On a white foam RC delta the pilot needs a dark cockpit shape on top, to tell nose from tail in the air. It sits on the domed foam cover, whose crown, measured from the wing's root nose, rises from 25 mm at x = 5 to 31 at x = 25, 35.5 at x = 55 and 36.5 at x = 95, with half widths of 24.5, 29.5, 33 and 34. It may cover x = 5 to 100 and 20 mm each side of the middle, and may be let into the foam by up to 2 mm, but must not catch a hand that grips the cover. It lives in full sun; 20,000 a year, at 3 g or less.

Full sun decides the material: ASA keeps its black where ABS would fade and turn brittle. The double curve could be vacuum formed, but each sheet would then need trimming to a clean edge. At 20,000 a year an injection mould gives the finished outline directly.

The outline is 82 mm long and 29 wide, with half-elliptical ends and straight sides. Both faces copy the cover's dome, moved up or down, so the piece is 1.1 mm thick measured vertically. It weighs about 2,140 mm² × 1.1 × 0.00107 = 2.5 g.

The upper face lies 0.2 mm above the foam and the lower face 0.9 mm below it. A hand slides over so small a step, and a shallow recess locates the piece for gluing. The sides are vertical and nothing undercuts, so the mould opens straight up.

The part in build123d (millimetres):

```python
"""Canopy."""

import functools
from build123d import *

TAIL_X = 402
CROWN = [(1, 0), (0.96, 0.72), (0.4, 1.24)]  # control points of half the fuselage's section
BACK = [(-9.5, 19, 19), (5, 24.5, 25), (25, 29.5, 31), (55, 33, 35.5), (95, 34, 36.5), (145, 33, 33.5), (200, 29, 28), (250, 23.5, 22),
        (285, 18, 18.2), (325, 12, 13.7), (365, 6.5, 8.7), (TAIL_X, 1.5, 3.2)]  # x, half width and height of cover and spine
RIM_Z = 13
CANOPY_X, CANOPY_W, CANOPY_END = (11, 93), 29, 19
CANOPY_T, CANOPY_PROUD = 1.1, 0.2


def hull(rows, way):
    with BuildPart(mode=Mode.PRIVATE) as body:
        for x, half, high in rows:
            side = [(half * a, way * high * b) for a, b in CROWN]
            with BuildSketch(Plane.YZ.offset(x)):
                with BuildLine():
                    Bezier(*side, *[(-a, b) for a, b in reversed(side)])
                    Line((-half, 0), (half, 0))
                make_face()
        loft()
    return body.part


@functools.cache
def back():
    return hull(BACK, 1)


def canopy_outline(grow=0):
    with BuildSketch(Plane.XY.offset(RIM_Z), mode=Mode.PRIVATE) as outline:
        with Locations((CANOPY_X[0] + CANOPY_END, 0), (CANOPY_X[1] - CANOPY_END, 0)):
            Ellipse(CANOPY_END + grow, CANOPY_W / 2 + grow)
        with Locations((sum(CANOPY_X) / 2, 0)):
            Rectangle(CANOPY_X[1] - CANOPY_X[0] - 2 * CANOPY_END, CANOPY_W + 2 * grow)
    return outline.sketch


def over_back(drop, grow):
    """All within the canopy's outline that lies above the cover's top, lowered by drop."""
    with BuildPart(mode=Mode.PRIVATE) as column:
        extrude(canopy_outline(grow), amount=30)
        with Locations((0, 0, -drop)):
            add(back(), mode=Mode.SUBTRACT)
    return column.part


with BuildPart() as canopy:
    add(over_back(CANOPY_T - CANOPY_PROUD, 0))
    with Locations((0, 0, CANOPY_PROUD)):
        add(back(), mode=Mode.INTERSECT)

result = canopy.part
```
